A curved sensor mask on a robot's pod needs a support at its upper end that also holds a forward-facing lamp (oval, 34 × 11 mm, 16 deep) and a 62 × 42 × 16 mm loudspeaker. Counting outward from the platform it stands on, forward from the axle's line and up from the mask's middle, the platform offers two M4 screws (25 forward, 128 up; 62 forward, 117 up); the mask's back, ending 139 up, has in plan an arc of 128 mm radius about a point 39 out and 12 forward, swept about a line parallel to the axle, 28 behind it and level with the mask's middle, and is held by M3 screws 62 and 107 out at 129 up. The lamp's face is 69 out, 52 forward and 150 up, the speaker's back 44 forward with screws 68 and 96 out at 95 up, the pod's shell closes the room 139 out and, as far as 78 forward, where its front is open, at a radius of 198 mm about a point 12 out on the axle's line, which lies 5 below the mask's middle, it gets rained on and submerged, and 200 are needed a year, half of them turned over at the lower end of the other pod's mask, without a loudspeaker.

Legs, a doubly curved skin, a lamp socket and a shelf in one piece would need a costly mould, so for 200 a year I sinter it in PA12, then seal and paint it.

The 3 mm skin follows the mask's back exactly, so the mask lies on it over its upper edge. Two 12 mm legs run 46 mm down to the platform. They and the two mask seats are thick enough for heat-set inserts, because threads cut in nylon wear when a mask is taken off often.

The lamp sits above the mask's edge in an oval socket, 0.2 mm clear all round, and is glued. Its lead leaves through a 5 mm hole set 2.5 mm below the lamp's middle, which keeps it under the skin. A 3 mm shelf hangs down behind the mask to 90 mm, with two plain holes for the loudspeaker's screws. Without a drain, a brow that is turned over would keep about 14 ml of water after each dip, in the cup between shelf, skin and inner end wall. So the shelf has a 6 mm drain hole, 54 out and 136.5 up as the brow stands upright, 0.5 mm clear of the lamp's socket. The water leaves to the rear, and below the hole's edge there is room for only about 0.3 ml.

The model, in OpenSCAD:

```openscad
// Brow. x counts outward from the robot's centre, with the platform's face at x = 306; y counts to the rear from the axle's line, and z up from the mask's middle.
// Stands on two legs, carries the mask's upper end and a lamp, and has a shelf for the loudspeaker.

$fn = 96;
eps = 0.01;

PLATFORM_TOP = 306;
POD_R = 204;
HEAD_AXIS_Y = 28;
HEAD_ARC = [345, 40];
x0 = 352;
HEAD_BACK = -18;
BROW_R = 128;
BROW_WALL = 3;
MASK_H = 278;
BROW_LEGS = [[-25, 128], [-62, 117]];  // y and z
LEG_D = 12;
BROW_Z = 112;
BROW_END = 424;
SHELF_Z = 90;
MASK_SCREW_X = [368, 413];
MASK_SCREW_Z = 129;
LAMP = [34, 11, 16];
LAMP_AT = [375, -52, 150];
BROW_X = 408;
BROW_TOP = 163;
BROW_CORNER_R = 16;
LAMP_WAY_D = 5;
LAMP_WAY_DROP = 2.5;  // the lamp's lead leaves below its middle, and passes under the brow's skin
SPEAKER_AT = [388, -44, 81];
SPEAKER_FOOT = [14, 14];
DRAIN_D = 6;
DRAIN_AT = [360, 136.5];  // x and z; it empties the cup behind the skin when the brow is turned over, and just clears the lamp's socket
CLEAR_M3 = 3.4;  // ISO 273
INSERT_L_M3 = 4;
INSERT_L_M4 = 6;
SHELF_T = 3;

function leg(hypotenuse, side) = sqrt(hypotenuse^2 - side^2);

// Places children at a point with their z pointing that way.
module facing(point, way) {
    translate(point)
        rotate([0, acos(way[2] / norm(way)), atan2(way[1], way[0])])
            children();
}

// A box between the limits given for each axis.
module block(x, y, z) {
    translate([x[0], y[0], z[0]])
        cube([x[1] - x[0], y[1] - y[0], z[1] - z[0]]);
}

// A cylinder from z0 to z1.
module post(d, z0, z1) {
    translate([0, 0, z0]) cylinder(d = d, h = z1 - z0);
}

// The head's round body between two x, in the sector that holds the brow.
module head(radius, x0, x1) {
    steps = 36;
    edge = [for (i = [0:steps])
        let (x = x0 + (x1 - x0) * i / steps)
        [HEAD_ARC[1] + leg(radius, x - HEAD_ARC[0]), x]];
    translate([0, HEAD_AXIS_Y, 0])
        rotate([90, 0, 90])
            rotate([0, 0, 100])
                rotate_extrude(angle = 45, $fn = 360)
                    polygon(concat([[0, x0]], edge, [[0, x1]]));
}

// Places children on the head's face at x and z, looking the way that it looks there.
module on_head(radius, x, z) {
    rise = leg(radius, x - HEAD_ARC[0]);
    r = HEAD_ARC[1] + rise;
    facing([x, HEAD_AXIS_Y - leg(r, z), z],
           [x - HEAD_ARC[0], -rise * leg(r, z) / r, rise * z / r])
        children();
}

module mask_seats() {
    for (x = MASK_SCREW_X) on_head(BROW_R, x, MASK_SCREW_Z) children();
}

module brow_inserts() {
    for (p = BROW_LEGS) facing([PLATFORM_TOP, p[0], p[1]], [-1, 0, 0]) children();
}

module skin() {
    intersection() {
        difference() {
            head(BROW_R, x0, BROW_END);
            head(BROW_R - BROW_WALL, x0 + SHELF_T, BROW_END + 1);
        }
        block([x0 - 1, BROW_END + 1], [-POD_R, HEAD_BACK], [BROW_Z - 2, POD_R]);
    }
}

module shelf_and_seats() {
    intersection() {
        union() {
            block([x0, BROW_X], [SPEAKER_AT[1], SPEAKER_AT[1] + SHELF_T], [SHELF_Z, POD_R]);
            mask_seats() post(10, -10, 0);
        }
        head(BROW_R - 1, x0, BROW_END);
    }
}

module lamp_housing() {
    w = BROW_X - x0;
    h = BROW_TOP - MASK_H / 2 - 1;
    depth = LAMP[2] + BROW_WALL;
    translate([x0, LAMP_AT[1] + depth, MASK_H / 2 + 1])
        rotate([90, 0, 0])
            linear_extrude(depth)
                intersection() {
                    square([w, h]);
                    hull() {
                        square([w - BROW_CORNER_R, h]);
                        square([w, h - BROW_CORNER_R]);
                        translate([w - BROW_CORNER_R, h - BROW_CORNER_R]) circle(BROW_CORNER_R);
                    }
                }
}

module lamp_socket() {
    translate([LAMP_AT[0], LAMP_AT[1] + LAMP[2], LAMP_AT[2]])
        rotate([90, 0, 0])
            linear_extrude(2 * LAMP[2])
                hull()
                    for (k = [1, -1])
                        translate([k * (LAMP[0] - LAMP[1]) / 2, 0]) circle(d = LAMP[1] + 0.4);
    translate(LAMP_AT - [0, 0, LAMP_WAY_DROP])
        rotate([90, 0, 0])
            post(LAMP_WAY_D, LAMP_AT[1] - HEAD_BACK - 1, 0);
}

module brow() {
    difference() {
        union() {
            skin();
            shelf_and_seats();
            lamp_housing();
            brow_inserts() post(LEG_D, PLATFORM_TOP - x0 - 1, 0);
        }
        lamp_socket();
        brow_inserts() post(4 + 1, -INSERT_L_M4 - 3, eps);
        mask_seats() post(3 + 1, -INSERT_L_M3 - 3, 1);
        for (k = [1, -1])
            facing([SPEAKER_AT[0] + k * SPEAKER_FOOT[0], SPEAKER_AT[1] + SHELF_T, SPEAKER_AT[2] + SPEAKER_FOOT[1]], [0, 1, 0])
                post(CLEAR_M3, -SHELF_T - eps, eps);
        facing([DRAIN_AT[0], SPEAKER_AT[1] + SHELF_T, DRAIN_AT[1]], [0, 1, 0])
            post(DRAIN_D, -SHELF_T - eps, eps);
    }
}

brow();
```
